Something has to keep the thigh half of a leg exoskeleton's knee on its axle. That is your part: an end stop, screwed to the axle.

Datum: the knee axis, and the plane on which your part seats. An M5 countersunk screw with a 90 degree head, 11.2 mm across, runs down the axis into the axle. A shim, 12 mm outside and 6 mm inside, lies between axle and part. Round it, the flange of a plain bush, 14 mm inside and 22 mm outside, turns against the same plane through 120 degrees.

Allow 1 kN of thrust from that flange when the wearer sits crooked. A plastic cap leaves a space 23.4 mm across and 3.6 mm deep, and the screw must not stand out into it. Dry, no oiling. 400 a year.

The flange needs a full running face, so the disc is 22 mm across, the same as the flange. 1 kN over that ring, 22 mm outside and 14 inside, is 1000 / 226 = 4.4 MPa on average, and more at one edge when the wearer sits crooked.

The thickness comes from the screw. A 90 degree countersink from 11.2 mm down to the 5.5 mm hole is 2.85 mm deep. At 3.1 mm the head lies flush, a short straight land remains beneath it, and 0.5 mm of the cap's space stays free.

It is turned from 42CrMo4 bar and faced on both sides, because the shim and the flange share the inner face and any wobble there would eat up the hinge's end play. That face is left plain to its rim. Only the outer edge has a 0.3 mm chamfer. The steel is blackened.

The model, in CadQuery:

```python
"""Knee disc."""

import cadquery as cq

CLEARANCE = {3: 3.4, 4: 4.5, 5: 5.5}  # ISO 273, medium
KNEE_THREAD = 5
SUNK_HEAD = 2.24  # ISO 10642: head diameter over thread
LEAD_IN = 0.3
KNEE_DISC = (22, 3.1)


def end_disc(d, thickness, screw):
    return (
        cq.Workplane("XY")
        .circle(d / 2)
        .extrude(thickness)
        .faces(">Z")
        .edges()
        .chamfer(LEAD_IN)
        .faces(">Z")
        .workplane()
        .cskHole(CLEARANCE[screw], SUNK_HEAD * screw, 90)
    )


result = end_disc(*KNEE_DISC, KNEE_THREAD)
```
